This part joins a robot's steel column to the base of its station. Datum: the column's axis, x toward the control cabinet.

- Above: a column of 180 mm square tube, welded on. Two 10 mm gussets stand on each of its y sides, at x −71 and 49, and reach out to y ±162.
- Below: a 10 mm deck, then a 20 mm plate with M12 threads at x −127, y ±50 and ±140, and at x 75, y ±114 and ±148. The screws are tightened to 34 kN each.
- Room: a sheet cover closes in at x −180 and y ±176; the cabinet starts at x 96.5.
- Load: 1.3 kN m of overturning from any side, and 1.2 kN m of twist about the axis.
- One per station, 300 a year.

Overturning asks for width, and the cover and cabinet limit it. The plate is 246 x 340 mm with 10 mm corners, set off-centre: it reaches to x −152 on the free side but only to x 94 beside the cabinet. That leaves 4 mm past the column for the weld, so the screws on that side sit out beside the column.

With the plate tilting about its edge, 1.3 kN m pulls about 1.5 kN on each of four screws, small against 34 kN of preload. Twist is held by friction: 8 x 34 kN x 0.15 at a mean radius of 0.157 m gives about 6 kN m, five times the load.

I cut it from 20 mm S235, which welds to column and gussets. Between the far screws and the column's face the lever is 37 mm, so the plate bends at about 10 MPa. The eight holes are drilled to 13.5 mm.

The model, in OpenSCAD:

```openscad
// Column sole. The origin is the middle of the plate's underside, z up; the column's axis stands at x = 29.
//
// SOLE_X and the x of SOLE_SCREWS are counted from a line 182 mm before the column's axis, on the free side.

$fn = 96;

CLEARANCE = 13.5;  // M12
SOLE_X = 153;
SOLE_L = 246;
SOLE_W = 340;
SOLE_T = 20;
SOLE_SCREWS = [for (p = [[55, 140], [55, 50], [257, 148], [257, 114]], side = [-1, 1]) [p.x, side * p.y]];
eps = 0.2;

module slab(length, width, radius, thickness) {
    linear_extrude(thickness)
        offset(r = radius)
            square([length - 2 * radius, width - 2 * radius], center = true);
}

module sole_holes() {
    for (p = SOLE_SCREWS)
        translate([p.x - SOLE_X, p.y, -eps])
            cylinder(d = CLEARANCE, h = SOLE_T + 2 * eps);
}

difference() {
    slab(SOLE_L, SOLE_W, 10, SOLE_T);
    sole_holes();
}
```
